- This link drives a moving contact of a 690 V, 2,000 A circuit breaker. Two work side by side in each of three poles.
- It joins a steel arm on the earthed main shaft to the contact carrier. Both ends turn on steel pins of Ø7.94, which run with 0.06 mm of play in Ø8 eyes, 52 mm apart.
- Sideways there are 7 mm between the arm's face and the carrier's eye.
- On the way it passes a slot 7.4 mm wide and 44 mm high in the arc chamber's wall. The slot should stay as closed as possible against arc gas.
- Insulation between the ends: 1,000 V, impulse 8 kV; at least 8 mm through air and 14 mm over surfaces.
- Load: 0.65 kN of thrust with the contacts closed. In a short circuit allow 4.7 kN: the pole with the full peak takes two thirds of the breaker's 14 kN, and each link half of that.
- Life: 3,000 operations, with hot gas on the chamber side.
- 12,000 a year.

The link has to push like a strut and insulate like a bushing. A steel one would bring earth into the arc chamber. G10, glass cloth in epoxy, does both jobs in one flat piece. It is routed from sheet, so 12,000 a year need no mould, and both eyes are reamed in one jig to hold the 52 mm.

At 6 mm thick it leaves 1 mm of the 7 mm between arm and carrier, and 0.7 mm a side in the wall's slot. That is enough to run free and leaves gas little way past its faces. About 27 mm of the slot's height stay open, of which the link's swing needs about 17.

The short circuit loads the eyes most: 4,700/(8 x 6) = 98 MPa under the pin, pressing on the laminate's edge. The link is 17 mm wide with round ends, which leaves 4.5 mm of material around each hole.

The steel arm reaches 9 mm past its pin, and the carrier's pin has a radius of 4 mm. Between them 52 - 9 - 4 = 39 mm of laminate stay bare, well over the 14 mm asked for.

CAD program (OpenSCAD, mm):

```openscad
// Pole link.

$fn = 96;

POLE_LINK_T = 6;
POLE_LINK = 52;
POLE_LINK_W = 17;
PIN_D = 8;

module slot(length, width) {
    hull()
        for (x = [0, length])
            translate([x, 0])
                circle(d = width);
}

// A flat piece about x = 0, with a pin hole at each end.
module pole_link() {
    rotate([90, 0, 90])
        linear_extrude(POLE_LINK_T, center = true)
            difference() {
                slot(POLE_LINK, POLE_LINK_W);
                for (x = [0, POLE_LINK])
                    translate([x, 0])
                        circle(d = PIN_D);
            }
}

pole_link();
```
